A sealed plastic electronics box hangs on a slotted aluminium beam by four M5 screws put in from inside. Plastic creeps under a screw, and each screw hole would leak. A small insert at each hole must cure both.

- The box's wall is 3 mm thick and lies against the beam.
- The beam's slot is 6.2 mm wide at its face, and the screw goes through its middle.
- Under the screw's head lies a bonded sealing washer, 9 mm across; it needs a smooth, flat seat.
- Clamping force: about 2 kN.
- The insert itself must be watertight in the wall for good.
- Four to a box, 200 a year.

To keep the clamping force out of the plastic, metal must reach from the washer to the beam. That makes the insert a flanged sleeve, turned from 6061-T6 bar.

The shank is 3.2 mm long in a 3 mm wall, so it always touches the beam first. The spare 0.2 mm under the flange is filled with epoxy, which seals and holds the sleeve.

A 10 mm shank bridges the 6.2 mm slot. With its chamfer it rests on about 16 mm² of the slot's edges, and 2,000 / 16 is 125 MPa, which both alloys bear.

The flange is 14 mm across and 2 mm thick. It gives the 9 mm washer a turned seat, far smoother than a plastic wall, and a wide ring for the glue. The bore of 5.3 mm leaves the screw little play.

The model, in CadQuery:

```python
"""Box sleeve."""

import cadquery as cq

LEAD_IN = 0.5
SLEEVES = {4: (6, 9, 8.2, 1), 5: (10, 3.2, 14, 2)}  # for M4 and M5 screws: shank across and long, flange across and thick
SLEEVE_PLAY = 0.3


def turned(profile):
    """Revolves an outline of diameters and heights about z."""
    return (
        cq.Workplane("XZ")
        .polyline([(d / 2, z) for d, z in profile])
        .close()
        .revolve(360, (0, 0, 0), (0, 1, 0))
    )


def sleeve_outside(d):
    shank, long, flange, thick = SLEEVES[d]
    return [(shank - LEAD_IN, 0), (shank, LEAD_IN / 2), (shank, long), (flange, long), (flange, long + thick)]


def sleeve(d):
    """Bedded in epoxy, which seals it to the print. Its flange is the bonded seal's seat, and its shank takes the clamp load past the plastic."""
    outside = sleeve_outside(d)
    return turned([(d + SLEEVE_PLAY, 0), *outside, (d + SLEEVE_PLAY, outside[-1][1])])


result = sleeve(5)
```
